The 12 mm aluminium base of a linear vibratory feeder is screwed down by M6 x 45 cap screws that must keep their tension of about 6 kN although the feeder shakes at 90 Hz, which calls for at least 30 mm of clamped length; the tapped plate below the base is 14 mm thick and should hold 11 mm of the screw. This piece goes between the screw's 10 mm head and the base; from the screw's axis, the base's edge is 9 mm away on one side and a shaking side plate 11 mm on the other. With four to a machine, 48 are used a year.

A short screw hardly stretches, so a little settling in the joint takes its tension away. A sleeve under the head lengthens the clamped part.

With 11 mm in the thread and 12 mm in the base, a 45 mm screw leaves 22 mm for the sleeve. The clamped length is then 34 mm, nearly three times that of the base alone.

An outside diameter of 12 mm supports the whole 10 mm head and stays 5 mm clear of the shaking plate. Around the 6.6 mm hole, 79 mm² carry the 6 kN at 76 MPa, well within what 304 bears.

The shape is round with square ends, so it is turned and drilled from bar in one clamping and parted off. Stainless steel needs no coating that could settle under the head.

The model, in build123d:

```python
"""Sleeve."""

from build123d import *

CUT = Mode.SUBTRACT
HERE = Location()
CLEAR = {3: 3.4, 4: 4.5, 5: 5.5, 6: 6.6, 8: 9, 10: 11, 12: 13.5, 16: 17.5}


def mid(span):
    return (span[0] + span[1]) / 2


def barrel(d, z, places=(HERE,), mode=Mode.ADD):
    with Locations(*[place * Pos(0, 0, mid(z)) for place in places]):
        Cylinder(d / 2, z[1] - z[0], mode=mode)


def drill(places, d, depth):
    barrel(d, (-depth, 0), places, CUT)


SLEEVE_D, SLEEVE_H = 12, 22

with BuildPart() as part:
    barrel(SLEEVE_D, (-SLEEVE_H, 0))
    drill([HERE], CLEAR[6], SLEEVE_H)

result = part.part
```
